A rear axle is kept from moving sideways by a rod across the vehicle. Please design the cheek that hangs the rod's upper end from the frame; two of them, one ahead of the rod's eye and one behind, make the bracket.

Take the eye's centre as datum. The eye turns on an M10 bolt that lies along the vehicle, and its ball is 24 mm wide between the cheeks. The underside of a steel frame rail is 147 mm above. The rail is 40 mm wide, with its middle 0.7 mm outboard of the datum. The rod runs almost level toward the other side. Its worst pull or push is 2.4 kN, shared by both cheeks, and it reverses. Spray and grit reach the place. Yearly need: 200.

The rod's force lies in the plane of the cheek, so each cheek can be a flat plate on edge, and laser cutting gives outline and hole in one go.

Each cheek takes 1.2 kN at 147 mm below the rail: 176 N m at the rail's underside. A plate 34 mm wide and 5 mm thick, welded to the underside alone, would have a section modulus of 963 mm³ and a stress of 183 MPa there. That is near half the yield of S355, so a single worst pull would do no harm. But the load reverses, so the stress at the weld would swing by 366 MPa, and there a stronger steel doesn't help. A fillet weld's toe bears a swing of about 71 MPa two million times, and this one only some 15,000 times. That is too few for a bracket that holds the axle in every bend.

So each cheek is a fork, 65 mm wide, whose arms are 12 mm wide and run 50 mm up the rail's sides. At the underside its section modulus is 3,520 mm³, and the stress is 50 MPa at the plate's edges and 31 MPa beside the rail, where the arms' welds begin. A plate bears a swing of about 40 MPa two million times at such a place, and this one's 62 MPa some 540,000 times.

Fillets with 3 mm legs run up the rail's sides and along its underside, on both faces of each cheek; the space between the cheeks stays open for the torch. Even if the arms' welds take the whole moment, which is 209 N m at their mid-height, each side of the rail gets 5.2 kN from a cheek. Two fillets, 45 mm long and 2.1 mm thick at the throat, bear that at 28 MPa. The swing is 55 MPa, and a fillet in shear bears 80 MPa two million times. The rail's side walls are only 3 mm thick, but they take the load edge on, at some 29 MPa as it spreads both ways along the rail. These sums leave out the peaks in the notch's corners and at the ends of the welds. So a bracket welded to a length of rail must first stand the reversing load on a bench.

Toward the bolt the moment falls, and the plate narrows to 33 mm, with a rounded end about the eye. Inboard it widens only from 90 mm above the bolt, which leaves 7 mm to the battery's cable. There it is 48 mm wide and has its highest stress, 56 MPa; a cut edge bears a swing of 125 MPa two million times, and this is 112. The hole is 10.3 mm, close on the M10 bolt, so that the rod doesn't knock when its load turns round. The notch stands 0.7 mm outboard, about the middle of the rail, and is 41 mm wide, so that it also goes over a tube that is half a millimetre too wide.

CAD program (CadQuery, mm):

```python
"""Panhard hanger."""

import math
import cadquery as cq

DECK_Z = 588
AXLE_Z = 247
RAIL = (40, 60, 3)
RAIL_X = 110
RAIL_LOW_Z = DECK_Z - RAIL[1]
STEEL_T = 5
JOINT_STAND = 20
LUG_H = 26
UPRIGHT_H = 100
ARM_T = 10
ARM_Z = [AXLE_Z + k * (UPRIGHT_H / 2 + JOINT_STAND) for k in (-1, 1)]
DAMPER_FOOT = (215, ARM_Z[1] + ARM_T / 2 + LUG_H)
YOKE_X = DAMPER_FOOT[0]
PANHARD_L, PANHARD_RISE = 326, 33
PANHARD_HEAD = (math.sqrt(PANHARD_L**2 - PANHARD_RISE**2) - YOKE_X, DAMPER_FOOT[1] + PANHARD_RISE)

top, middle = RAIL_LOW_Z - PANHARD_HEAD[1], RAIL_X - PANHARD_HEAD[0]
arm_w, arm_h = 12, 50  # the arms are welded to the rail's sides
notch, tip = RAIL[0] / 2 + 0.5, top + arm_h
inboard, outboard = middle - notch - arm_w, middle + notch + arm_w
widens = 90  # above the battery's cable

result = (
    cq.Workplane("XY")
    .polyline([(-15, -15), (15, -15), (outboard, widens), (outboard, tip), (middle + notch, tip), (middle + notch, top),
               (middle - notch, top), (middle - notch, tip), (inboard, tip), (inboard, top), (-15, widens)])
    .close()
    .moveTo(0, 0)
    .circle(10.3 / 2)
    .extrude(STEEL_T)
    .edges("|Z").edges("<Y").fillet(14)
    .edges("|Z")
    .edges(cq.selectors.BoxSelector((middle - notch - 1, top - 1, 0), (middle + notch + 1, top + 1, STEEL_T)))
    .fillet(3)
    .edges("|Z").edges(cq.selectors.NearestToPointSelector((-15, widens, STEEL_T / 2))).fillet(40)
)
```
